Two lifting chains end on this piece, which is fixed to the chassis wall and also steadies the lift cylinder. Datum: the cylinder's axis, x towards the wall, y to the left.

The wall's face is at x 78. There, on one level, it offers M12 screws at y ±176 and ±224 and 10 mm dowels at ±200. The M16 chain anchors hang at (40.7, ±200), and each pulls up with 9.6 kN at most. The cylinder is 76 mm across and must be free to lean 4 mm any way.

On top stand a wire encoder, with M5 screws at (46, 62) and (46, 138), and two M6 spring eyes at (40.7, ±163).

The moving carriage passes at y ±246. In front it passes at x −62 within y ±108, and at x −34 further out.

It must come off for repair and return to the same place. 400 a year.

The pull acts 37 mm from the wall, so the joint sees 19 kN in shear and 0.7 kN m. Each dowel stands level with its chain and takes 9.6 kN, or about 120 MPa. The four screws then only hold the moment, with about 14 kN each.

Screws and dowels enter the back edge, so the plate must be thick: 25 mm of S355 leaves 7.5 mm of steel above and below a 10 mm dowel. The dowel holes are reamed together with the chassis, so the tie returns to its place.

The plate is laser-cut, 480 mm long and 62 mm deep. A ring of 116 mm reaches round the cylinder, with an 84 mm hole for the 4 mm of play. It passes the carriage at 4 mm. The anchors get 17.5 mm holes; encoder and spring eyes get threads. The cut edges are brushed.

The part in CadQuery (millimetres):

```python
"""Anchor tie. Holds the fixed ends of the chains and steadies the cylinder. Origin on the cylinder's axis."""

import math
import cadquery as cq

SIDES = (-1, 1)  # right (towards -y) and left
PITCH = {3: 0.5, 4: 0.7, 5: 0.8, 6: 1, 8: 1.25, 10: 1.5, 12: 1.75, 16: 2}  # ISO 261, coarse
CLEAR = {3: 3.4, 4: 4.5, 5: 5.5, 6: 6.6, 8: 9, 10: 11, 12: 13.5, 16: 17.5}  # ISO 273, medium
EDGE_BREAK = 0.3  # on the cut edges that a hand or a tied cable meets: large pieces are brushed at the bench, small ones are tumbled and drawn square
WALL_X = 200
TIE_T = 25
TIE_X = 138
TIE_Y = 240
TIE_RING = 116
TIE_PLAY = 4
TIE_SCREW_Y, TIE_DOWEL_Y, TIE_DOWEL = (-224, -176, 176, 224), (-200, 200), (10, 40)  # the dowels take the pull of the chains, in holes reamed through tie and chassis together
HEIGHT_ENCODER = (168, 100)
CHAIN_PITCH = 15.875
CHAIN_Y = 200
LINKS_WRAP = 10
CHAIN_R = CHAIN_PITCH / 2 / math.sin(math.pi / LINKS_WRAP / 2)
SHEAVE_X = 112
TENSIONER_Y = 163
RAM_X = 122
BARREL_D = 76

ENCODER_SCREWS = [(HEIGHT_ENCODER[0], HEIGHT_ENCODER[1] + side * 38) for side in SIDES]
TENSIONERS = [(SHEAVE_X + CHAIN_R, side * TENSIONER_Y) for side in SIDES]

back = WALL_X - RAM_X
tie = (
    cq.Workplane("XY")
    .box(WALL_X - TIE_X, 2 * TIE_Y, TIE_T, centered=(False, True, False))
    .translate((TIE_X - RAM_X, 0, 0))
    .edges("|Z and <X")
    .fillet(10)
    .union(cq.Workplane("XY").circle(TIE_RING / 2).extrude(TIE_T))
    .faces("|Z")
    .edges()
    .chamfer(EDGE_BREAK)
)

# Holes through the thickness; their rims stay as cut
tie = (
    tie.cut(cq.Workplane("XY").circle(BARREL_D / 2 + TIE_PLAY).extrude(TIE_T))
    .faces(">Z")
    .workplane(origin=(0, 0, 0))
    .pushPoints([(SHEAVE_X + CHAIN_R - RAM_X, side * CHAIN_Y) for side in SIDES])
    .hole(CLEAR[16])
    .pushPoints([(x - RAM_X, y) for x, y in ENCODER_SCREWS])
    .hole(5)
    .pushPoints([(x - RAM_X, y) for x, y in TENSIONERS])
    .hole(6)
)

# Blind threads, drilled three pitches deeper, and dowel holes in the back
tie = (
    tie.copyWorkplane(cq.Workplane("YZ", origin=(back, 0, TIE_T / 2)))
    .pushPoints([(y, 0) for y in TIE_SCREW_Y])
    .hole(12, 22)
    .pushPoints([(y, 0) for y in TIE_SCREW_Y])
    .hole(2 * (12 - PITCH[12]) / 2, 22 + 3 * PITCH[12])
    .pushPoints([(y, 0) for y in TIE_DOWEL_Y])
    .hole(TIE_DOWEL[0], TIE_DOWEL[1] / 2 + 2)
)

result = tie
```
